- The rotating link between a robot's neck servo and its head. The servo should turn the head but not carry it.
- Datum: the servo horn's face, z = 0, on the vertical pan axis.
- Horn: 22 mm, four M2 threads on a 16 mm circle at 45° to the axes, a 6 mm centre recess 1.5 mm deep. The servo's cover lies 3.5 mm below the face; screws must not touch it.
- Bearing: 25 x 37 x 7 mm, its inner ring from z -0.5 to 6.5, 28.8 mm outside. Its outer ring is held from below.
- Head bracket: stands on a flat top at z 14.5 with M3 screws from above, on a 20 mm circle, in line with the axes.
- A fixed opening of 31.5 mm surrounds the upper part.
- Loads: 100 N down, about 10 mm off the axis; 1.5 N m at stall.
- 20 a year.

The 100 N must go into the bearing, so the part is a stepped disc. A 25.01 mm seat presses into the inner ring, and a 28.5 mm shoulder rests on it at z 6.5. The horn below then sees little but torque.

Seat, shoulder, horn face and spigot have to run true to each other, which means turning them in one set-up. Aluminium 6061 is stiff, cuts easily and holds threads. The 5.95 mm spigot, 1 mm long, finds the horn's recess and centres the servo.

Four M2 x 6 screws stand in deep counterbores on 3.2 mm of metal. Their tips reach 2.8 mm below the horn's face, 0.7 mm short of the cover. At stall each carries 1,500/8/4 = 47 N. Four M3 threads, 6.5 mm deep, hold the head from the top. They sit 45° away from the M2 screws, which leaves over 3 mm of metal between the holes.

The part in CadQuery (millimetres):

```python
"""Turntable."""

import cadquery as cq

SIDES = (1, -1)  # left, right
CLEAR = {2: 2.4, 2.5: 2.8, 2.9: 3.2, 3: 3.4, 4: 4.5, 5: 5.5, 8: 9}
M2_SINK = 4.4
LEAD_IN = 0.5
SEAT_TIGHT = 0.01
HORN_PCD = 16
HORN_GRIP = 3.2  # under an M2 x 6, whose tip then stays 0.7 off the servo's cover
HORN_SPIGOT = (5.95, 1)
HORN_HOLES = [(x * HORN_PCD / 8 ** 0.5, y * HORN_PCD / 8 ** 0.5) for x in SIDES for y in SIDES]  # M2
BUSH_LEAD_IN = 0.3
PAN_HORN_Z, TURNTABLE_D, TURNTABLE_H = 1089.5, 28.5, 14.5
PAN_BEARING = (25, 28.8, 37, 7)  # 6805: bore, inner ring, outside, width
PAN_BEARING_Z = 1089
TURNTABLE_PCD, TURNTABLE_THREAD = 20, 6.5  # four M3 hold the neck bracket
TURNTABLE_SEAT, TURNTABLE_SEAT_L = PAN_BEARING[0] + SEAT_TIGHT, PAN_BEARING_Z + PAN_BEARING[3] - PAN_HORN_Z


def make_turntable():
    (spigot_d, spigot_l), seat, shoulder, r, c = HORN_SPIGOT, TURNTABLE_SEAT / 2, TURNTABLE_SEAT_L, TURNTABLE_D / 2, LEAD_IN
    top = (0, 0, TURNTABLE_H)
    return (
        cq.Workplane("XZ")
        .polyline([(0, -spigot_l), (spigot_d / 2 - BUSH_LEAD_IN, -spigot_l), (spigot_d / 2, BUSH_LEAD_IN - spigot_l), (spigot_d / 2, 0), (seat - c, 0), (seat, c), (seat, shoulder),
                   (r, shoulder), (r, TURNTABLE_H - c), (r - c, TURNTABLE_H), (0, TURNTABLE_H)])
        .close()
        .revolve(360, (0, 0), (0, 1))
        .faces(">Z").workplane(origin=top)
        .pushPoints(HORN_HOLES)
        .cboreHole(CLEAR[2], M2_SINK, TURNTABLE_H - HORN_GRIP)
        .faces(">Z").workplane(origin=top)
        .polarArray(TURNTABLE_PCD / 2, 0, 360, 4)
        .hole(3, TURNTABLE_THREAD)  # M3
        .faces(">Z").workplane(origin=top)
        .polarArray(TURNTABLE_PCD / 2, 0, 360, 4)
        .hole(2.5, TURNTABLE_THREAD + 2)
    )


result = make_turntable()
```
